A robot's wrist turns on two taper roller bearings set in the cheeks of a cast aluminium fork, one in each, and this part closes a cheek from outside. The cheek's flat face is about 98 mm across with a 55 mm bore, and the bearing's outer ring lies 5 mm below that face, under a shim ring of about 0.5 mm and 45 mm bore that is chosen to set the preload. The part must press on that shim, hold an outward thrust of up to 2.5 kN and keep dust out, while clearing the turning shaft end, 38 mm across and up to 2.5 mm proud of the face. The yearly need is 400.

The cap has two jobs: push the outer ring inward through its shim, and stay clear of the shaft. It is turned from 6061, light enough for the far end of an arm, then drilled and painted.

A spigot of 54.9 mm enters the bore by 4.5 mm and meets the 0.5 mm shim. Its wall is about 3.5 mm, so it presses on the shim and not on the rollers' cage. Inside, a 48 mm recess runs to 4 mm above the cheek's face, which leaves 1.5 mm over the shaft end and a 3 mm floor.

The flange is 86 mm across and 7 mm thick. Six M4 screws on a 72 mm circle share the thrust at about 420 N each. Their heads sink 4 mm into counterbores, so nothing stands out to catch a sleeve.

The model, in CadQuery:

```python
"""Wrist cap."""

import cadquery as cq

LEAD_IN = 0.5
SHIM_T = 0.5
CLEAR = {3: 3.4, 4: 4.5, 5: 5.5, 6: 6.6, 8: 9, 10: 11, 12: 13.5, 16: 17.5}
COUNTERBORE = {3: 6.5, 4: 8, 5: 10, 6: 11, 8: 15, 10: 18, 12: 20, 16: 28}
FORK_OUT = 70
CAP_T = 6
WRIST_LUG_HALF = 38
WRIST_BEARING, WRIST_SPACER_L = (30, 55, 17), 10  # taper roller 32006

WRIST_CAP_D, WRIST_CAP_CIRCLE = 86, 72

WRIST_BEARING_Z = WRIST_LUG_HALF + WRIST_SPACER_L
WRIST_CAP_SPIGOT = FORK_OUT - WRIST_BEARING_Z - WRIST_BEARING[2] - SHIM_T

top = CAP_T + 1
rim_r = WRIST_CAP_D / 2
spigot_r = (WRIST_BEARING[1] - 0.1) / 2
recess_r, recess_top = 48 / 2, 4

# half section, (radius, z)
section = [
    (0, recess_top),
    (recess_r, recess_top),
    (recess_r, -WRIST_CAP_SPIGOT + LEAD_IN),
    (recess_r + LEAD_IN, -WRIST_CAP_SPIGOT),
    (spigot_r - LEAD_IN, -WRIST_CAP_SPIGOT),
    (spigot_r, -WRIST_CAP_SPIGOT + LEAD_IN),
    (spigot_r, 0),
    (rim_r, 0),
    (rim_r, top - LEAD_IN),
    (rim_r - LEAD_IN, top),
    (0, top),
]

result = (
    cq.Workplane("XZ")
    .polyline(section)
    .close()
    .revolve(360, (0, 0), (0, 1))
    # screws, on a bolt circle that straddles the centre line
    .faces(">Z")
    .workplane(origin=(0, 0, top))
    .polarArray(WRIST_CAP_CIRCLE / 2, 30, 360, 6)
    .cboreHole(CLEAR[4], COUNTERBORE[4], 4)
)
```
